Two of these hold an upright power strip to a cabinet, one at each end, in either of two ways. Sizes in mm; lengths are from the end of the strip's housing.

- Channel in the housing's back: 54.6 wide, 3.1 deep, closed by lips 1.3 thick that leave 48 open. It is open at the end.
- Hanging: an M4 threaded peg on the centreline, 137.35 in from the end; nothing may stand out past the end.
- Bolting: M6 screws at ±14.5, between 34 and 53 beyond the end, into a flat upright that touches the bracket and not the housing.
- Two M4 set screws lock it. Their holes in the channel's floor are at ±19, 127.35 in for hanging and 22.5 in for bolting.
- Load: 71 N away from the cabinet when hung, 60 N when bolted.
- Indoors, must not rust; 40,000 a year.

One piece serves both uses by sliding, so it is a flat stamping with a step, made from 2.5 mm DC01 steel, tumbled and coated. That thickness gives 3.6 turns of M4 thread, so peg and set screws need no nuts, and it leaves 0.6 mm of the channel's depth free.

The wide end is 54 mm and runs under the lips, overlapping them by 3 a side. The tongue is 47 wide, so it passes between the lips. A joggle lifts it by 1.5 mm, which puts its back 0.2 beyond the housing; the upright then touches only the bracket.

The peg's hole is 10 mm from the line of the set screws, whose two tapped holes serve both positions. At 110 long the bracket disappears inside the housing when hung.

Slots 6.5 wide and 25 long take the M6 screws, with a 9 mm slot between them. With the screws at 53 mm, 60 N gives up to 3.2 Nm at the screws, or 122 MPa in the 25 mm of steel left beside the slots. That is a thin margin under the 140 MPa at which DC01 may yield.

The part in CadQuery (millimetres):

```python
"""Bracket. Its wide end runs in the body's channel; the tongue steps out between the lips to lie flat on an upright.

The origin is the middle of the peg's hole, on the face toward the channel's floor; y runs toward the near end of the housing and z toward the cabinet.
"""

import math

import cadquery as cq

PLAY = 0.2
CHANNEL_LIP = 1.3
BRACKET_W, BRACKET_L, BRACKET_T, BRACKET_R, BRACKET_PEG = 54, 110, 2.5, 3, 15
TONGUE_W, SHOULDER_YS, JOGGLE_YS, JOGGLE = 47, (28, 36), (42, 50), CHANNEL_LIP + PLAY
SLOTS, SLOT_L, SLOT_Y = [(-14.5, 6.5), (0, 9), (14.5, 6.5)], 25, 76  # place and width
BRACKET_END = BRACKET_L - BRACKET_PEG
BRACKET_SIDE = [(BRACKET_W / 2, -BRACKET_PEG), (BRACKET_W / 2, SHOULDER_YS[0]), (TONGUE_W / 2, SHOULDER_YS[1]), (TONGUE_W / 2, BRACKET_END)]
LOCK_XS = (-19, 19)
LOCK_Y = 10
PEG_M = 4
BRACKET_TAPS = [(0, 0)] + [(x, LOCK_Y) for x in LOCK_XS]

# The joggled sheet, seen from the side; the mitre keeps its thickness even along the slope
slope = math.atan2(JOGGLE, JOGGLE_YS[1] - JOGGLE_YS[0])
mitre = BRACKET_T / 2 * math.tan(slope / 2)
lower = [(JOGGLE_YS[0] + mitre, 0), (JOGGLE_YS[1] + mitre, JOGGLE)]
upper = [(JOGGLE_YS[0] - mitre, BRACKET_T), (JOGGLE_YS[1] - mitre, JOGGLE + BRACKET_T)]
sheet = (
    cq.Workplane("YZ")
    .polyline(
        [(-BRACKET_PEG, 0), *lower, (BRACKET_END, JOGGLE)]
        + [(BRACKET_END, JOGGLE + BRACKET_T), *reversed(upper), (-BRACKET_PEG, BRACKET_T)]
    )
    .close()
    .extrude(BRACKET_W, both=True)
)
inside, outside = BRACKET_T, 2 * BRACKET_T  # bend radii
for (y, z), radius in zip(lower + upper, (outside, inside, inside, outside)):
    sheet = sheet.edges(cq.selectors.NearestToPointSelector((0, y, z))).fillet(radius)

plan = (
    cq.Workplane("XY")
    .polyline(BRACKET_SIDE + [(-x, y) for x, y in reversed(BRACKET_SIDE)])
    .close()
    .extrude(2 * BRACKET_T)
    .edges("|Z")
    .fillet(BRACKET_R)
)
for x, width in SLOTS:
    plan = plan.cut(cq.Workplane("XY").center(x, SLOT_Y).slot2D(SLOT_L, width, 90).extrude(2 * BRACKET_T))

bracket = (
    sheet.intersect(plan)
    .faces(">Z")
    .workplane(origin=(0, 0, 0))
    .pushPoints(BRACKET_TAPS)
    .hole(PEG_M)
)

result = bracket
```
